Two ankle and two knee hinges in a leg brace each turn on a hollow bush, and this part closes the bush's open end so that the hinge can't come apart sideways. The bushes are 7.96 mm in diameter with an M5 × 0.8 thread right through, 14 mm long at the ankle and 12 mm at the knee, and they end level with the hinge's outer face, in an 8 mm hole. One design must serve both. The bush carries the load across the axis; this part only holds the plates together. Other screw heads begin 11.7 mm from the axis, and the outside should stay nearly flat against clothing. It meets sweat and disinfectant. Yearly need: 600.

A plain M5 button head, 9.5 mm across, would overlap the 8 mm hole by only 0.75 mm, so the screw is turned with its own head: 14 mm across, which overlaps the hole's rim by 3 mm all round and stays 4.7 mm clear of the nearest screw heads. It is 2 mm high, with a 0.8 mm chamfer so that it doesn't catch cloth.

Stainless 303 resists sweat and cuts freely. The shank is 10 mm long, shorter than either thread, so one length fits ankle and knee without coming out at the far end. Under the head a relief of 3.8 mm diameter and 1.6 mm length lets the head seat flat; the remaining 8.4 mm gives nearly ten full pitches of thread. The tip has a 0.6 mm chamfer. A slot 1.5 mm wide and 1 mm deep takes a flat driver. The hinge swings at every step and could work the screw loose, so its thread is set with thread locker; the grease belongs on the outside of the bush only, and both threads must be free of it.

The model, in CadQuery:

```python
"""Pivot screw."""

import cadquery as cq

PIVOT_HEAD_D, PIVOT_HEAD_H, PIVOT_HEAD_EDGE = 14, 2, 0.8
PIVOT_THREAD, PIVOT_SCREW_L, PIVOT_TIP, RELIEF_D, RELIEF_W = 5, 10, 0.6, 3.8, 1.6  # M5
DRIVER_W, DRIVER_DEPTH = 1.5, 1


def pivot_head(shank):
    """A slotted head on z = 0 over a turned shank, given as (radius, z) from the head to the tip."""
    r = PIVOT_HEAD_D / 2
    return (
        cq.Workplane("XZ")
        .polyline([(0, PIVOT_HEAD_H), (0, shank[-1][1]), *shank[::-1], (r, 0), (r, PIVOT_HEAD_H - PIVOT_HEAD_EDGE), (r - PIVOT_HEAD_EDGE, PIVOT_HEAD_H)])
        .close()
        .revolve(360, (0, 0), (0, 1))
        .faces(">Z")
        .workplane()
        .rect(DRIVER_W, 2 * PIVOT_HEAD_D)
        .cutBlind(-DRIVER_DEPTH)
    )


r, neck = PIVOT_THREAD / 2, RELIEF_D / 2

result = pivot_head([(neck, 0), (neck, -RELIEF_W), (r, -RELIEF_W), (r, PIVOT_TIP - PIVOT_SCREW_L), (r - PIVOT_TIP, -PIVOT_SCREW_L)])
```
